Where the suction hose meets a food pump, one removable piece must hold the hose and be the seat of the inlet check valve. From its joint's face, an ISO 2852 face with a 64 mm flange, the clamp ring reaches 7.2 mm towards the hose; the valve's poppet has a 60° cone, 28 mm across at that face, and three wings 21.7 mm across that reach 18 mm towards the hose when shut and move 9 mm the other way, while the hose is 32 mm inside, is held by a band 20 mm wide, and gets pulled when the pump is moved. Thick sauce is drawn through it, delivery then presses the poppet onto its seat with up to 437 N, and it is opened for washing at each change of product, in 200 pumps a year.

Seat and hose tail share one axis, so one piece of 316L bar serves for both and leaves no joint between them to clean. Seat and guide bore are cut in one chucking, which keeps the poppet's cone true to its seat.

The seat narrows at 60° from 28 to 22 mm. The 22 mm bore runs on to 19 mm from the face, so the wings are in it when shut, and still have almost 4 mm of guidance when open. From there it widens to 27 mm at the hose's end, which eases the way for thick product.

A 45 mm collar ends 9 mm from the face and stops the hose there, 1.8 mm beyond the clamp ring. Beyond it, five barbs take up 30 mm. They rise from 32.4 to 34 mm, with the slope towards the hose and the steep side against a pull. The band covers three of them.

CAD program (FreeCAD, mm):

```python
"""Inlet cover. The inlet check's seat, with the barb for a 32 hose."""

import math
import FreeCAD as App
import Part
from FreeCAD import Vector

Z = Vector(0, 0, 1)
ORIGIN = Vector(0, 0, 0)
EDGE = 0.3  # chamfer on machined edges
TEE_D = 45
TEE_FLANGE = 64
BEAD_CIRCLE = 56.5
FLANGE_RIM = 2.85
FLANGE_ANGLE = 20
NECK_R = 2
BEAD_R, BEAD_DEPTH = 1.5, 1.6  # the standard's groove
HOSE_BORE = 32
BARB_START = 9
BARB_L = 30
BARBS, BARB_ROOT, BARB_CREST, BARB_GAP, BARB_LAND, BARB_BORE = 5, HOSE_BORE + 0.4, 34, 2, 0.5, 27  # the hose is stretched over all of it
SEAT_BORE, SEAT_MOUTH, SEAT_ANGLE = 22, 28, 30
SEAT_DEPTH = (SEAT_MOUTH - SEAT_BORE) / 2 / math.tan(math.radians(SEAT_ANGLE))
WING_L = 18


def outline(points):
    return Part.Face(Part.makePolygon([Vector(x, 0, z) for x, z in points + points[:1]]))


def rim(part, d, z):
    """The round edge of that diameter at height z."""
    return [e for e in part.Edges
            if isinstance(e.Curve, Part.Circle)
            and abs(e.Curve.Radius - d / 2) < 0.001
            and abs(e.Curve.Center.z - z) < 0.001]


def flange_back(flange, d):
    """The thickness of a clamp flange at diameter d."""
    return FLANGE_RIM + (flange - d) / 2 * math.tan(math.radians(FLANGE_ANGLE))


def bead_section(width, depth):
    x, r = BEAD_CIRCLE / 2, width / 2
    a, b = Vector(x - r, 0, depth - r), Vector(x - r, 0, -1)
    c, d = Vector(x + r, 0, -1), Vector(x + r, 0, depth - r)
    return Part.Face(Part.Wire([
        Part.makeLine(a, b),
        Part.makeLine(b, c),
        Part.makeLine(c, d),
        Part.Arc(d, Vector(x, 0, depth), a).toShape(),
    ]))


pitch, end = BARB_L / BARBS, BARB_START + BARB_L
back = flange_back(TEE_FLANGE, TEE_D)

points = [
    (SEAT_MOUTH / 2, 0),
    (TEE_FLANGE / 2, 0),
    (TEE_FLANGE / 2, FLANGE_RIM),
    (TEE_D / 2, back),
    (TEE_D / 2, BARB_START),
    (BARB_ROOT / 2, BARB_START),
]
for n in range(BARBS):
    z = BARB_START + n * pitch
    points += [
        (BARB_ROOT / 2, z + BARB_GAP),
        (BARB_CREST / 2, z + BARB_GAP),
        (BARB_CREST / 2, z + BARB_GAP + BARB_LAND),
        (BARB_ROOT / 2, z + pitch),
    ]
points += [(BARB_BORE / 2, end), (SEAT_BORE / 2, WING_L + 1), (SEAT_BORE / 2, SEAT_DEPTH)]

cover = outline(points).revolve(ORIGIN, Z, 360)
cover = cover.makeFillet(NECK_R, rim(cover, TEE_D, back))
cover = cover.makeChamfer(EDGE, rim(cover, TEE_D, BARB_START) + rim(cover, TEE_FLANGE, 0))
cover = cover.makeChamfer(1, rim(cover, BARB_ROOT, end))
cover = cover.cut(bead_section(2 * BEAD_R, BEAD_DEPTH).revolve(ORIGIN, Z, 360))

result = cover
Part.show(result)
```
